This piece closes the hood's front, slope and roof to the left of the window, and carries three push buttons.

Take the bottom front edge of the hood as datum. The outer surface rises 400 mm, slopes 510 mm back and 450 mm up, then runs level for 690 mm to the rear. The piece is 80 mm wide. Along its left edge it is welded to the side wall, along its right edge to a 3 mm rib; we cut both to suit your inner surface.

The buttons have M22 threads and are held by a nut from behind. They sit on the slope, 40 mm from the left edge, at 80, 180 and 280 mm up from the lower bend. The outside is painted and in full view. Twenty a year.

The outside is on show, so I avoid joints across it. One strip of 2 mm DC01 steel runs from the bottom front edge to the rear, about 1.77 m long when flat. Three separate sheets would need two cross welds ground flush before painting.

The laser cuts the strip and its holes, and two bends give the shape: 48.6° at the knee and 41.4° at the brow, each with an inside radius of 2 mm. Being only 80 mm wide, the bends need little force.

The button holes are 22.3 mm, which passes the M22 thread with 0.3 mm to spare. The lowest hole's edge is 69 mm from the knee, so bending doesn't pull it oval. With both long edges welded, a 2 mm sheet spans only 80 mm under a pressing thumb. It needs no flanges of its own.

The model, in build123d:

```python
"""Left cheek."""

import math
from itertools import product as combine
from build123d import *

class Block:
    """The room that a piece fills in the machine. The piece's own origin is the middle of it."""

    def __init__(self, x, y, z):
        (self.x0, self.x1), (self.y0, self.y1), (self.z0, self.z1) = self.xs, self.ys, self.zs = x, y, z
        self.x, self.y, self.z = (sum(span) / 2 for span in (x, y, z))
        self.dx, self.dy, self.dz = self.size = tuple(high - low for low, high in (x, y, z))
        self.at = Pos(self.x, self.y, self.z)
        self.home = self.at.inverse()


def pair(middle, apart):
    return (middle - apart / 2, middle + apart / 2)


def row(middle, pitch, count):
    return tuple(middle + pitch * (k - (count - 1) / 2) for k in range(count))


def each(x, y, z):
    """All points with these coordinates; each may be one number or several."""
    return list(combine(*(v if isinstance(v, tuple) else (v,) for v in (x, y, z))))


DOWN = (0, 0, -1)
CUT = Mode.SUBTRACT
WIDTH, DEPTH = 1300, 1200
FRAME = Block(pair(0, WIDTH), (-580, 598), (92, 690))
SHEET = 2
KNEE_Z, ROOF_Z, BROW_Y = 1090, 1540, -90
HOOD_LINE = [(-DEPTH / 2, FRAME.z1), (-DEPTH / 2, KNEE_Z), (BROW_Y, ROOF_Z), (DEPTH / 2, ROOF_Z)]
HOOD = Block(FRAME.xs, pair(0, DEPTH), (FRAME.z1, ROOF_Z))
MIDDLE = Block((-570, 475), HOOD.ys, HOOD.zs)  # between the cheeks
LEFT_CHEEK = Block((HOOD.x0, MIDDLE.x0), HOOD.ys, HOOD.zs)
SLOPE_L = math.dist(HOOD_LINE[1], HOOD_LINE[2])
SLOPE_ANGLE = math.degrees(math.asin((ROOF_Z - KNEE_Z) / SLOPE_L))
SLOPE = Pos(0, HOOD.y0, KNEE_Z) * Rot(SLOPE_ANGLE, 0, 0)  # y runs up the slope, z out of it
BUTTON_HOLE = 22.3
LAMP_BUTTONS = each(-610, row(180, 100, 3), 0)


def rod(d, start, way, length, mode=Mode.ADD):
    with Locations(Plane(origin=start, z_dir=way).location):
        Cylinder(d / 2, length, align=(Align.CENTER, Align.CENTER, Align.MIN), mode=mode)


def outline(points, plane=Plane.XY):
    """A sketch through corners (u, v), rounded where a radius follows."""
    with BuildSketch(plane) as sketch:
        turn = sum(a[0] * b[1] - a[1] * b[0] for a, b in zip(points, [*points[1:], points[0]]))
        Polygon(*[p[:2] for p in (points if turn > 0 else points[::-1])], align=None)
        for u, v, radius in (p for p in points if len(p) > 2 and p[2]):
            fillet(sketch.vertices().sort_by_distance((u, v, 0))[0], radius)
    return sketch.sketch


def prism(axis, points, span, mode=Mode.ADD):
    """An outline in (y, z), (x, z) or (x, y), extruded along the third axis."""
    plane = {"x": Plane.YZ.offset(min(span)), "y": Plane.XZ.offset(-max(span)), "z": Plane.XY.offset(min(span))}[axis]
    add(extrude(outline(points, plane), abs(span[1] - span[0]), mode=Mode.PRIVATE), mode=mode)


def inset(line, by):
    """The open line moved sideways; positive is to its left."""
    ways = [(Vector(b) - Vector(a)).normalized() for a, b in zip(line, line[1:])]
    left = [Vector(-w.Y, w.X) for w in ways]
    moves = [(a + b) * (by / (1 + a.dot(b))) for a, b in zip([left[0], *left], [*left, left[-1]])]
    return [(p[0] + m.X, p[1] + m.Y) for p, m in zip(line, moves)]


def folded(axis, line, thick, span):
    """Sheet bent along a line, to an inside radius of one thickness; it lies left of the line, or right if thick is negative."""
    inward = [((b[0] - a[0]) * (c[1] - b[1]) - (b[1] - a[1]) * (c[0] - b[0])) * thick > 0 for a, b, c in zip(line, line[1:], line[2:])]
    near = [0, *(abs(thick) * (2 if i else 1) for i in inward), 0]
    far = [0, *(abs(thick) * (1 if i else 2) for i in inward), 0]
    prism(axis, [(*p, r) for p, r in zip(line, near)] + [(*p, r) for p, r in zip(inset(line, thick), far)][::-1], span)


def button_holes(points):
    for p in points:
        rod(BUTTON_HOLE, point(SLOPE, p), toward(SLOPE, DOWN), SHEET, CUT)


def point(on, p):
    return (on * Pos(Vector(p))).position


def toward(on, way):
    return point(on, way) - on.position


with BuildPart() as piece:
    with Locations(LEFT_CHEEK.home):
        folded("x", HOOD_LINE, -SHEET, LEFT_CHEEK.xs)
        button_holes(LAMP_BUTTONS)

result = piece.part
```
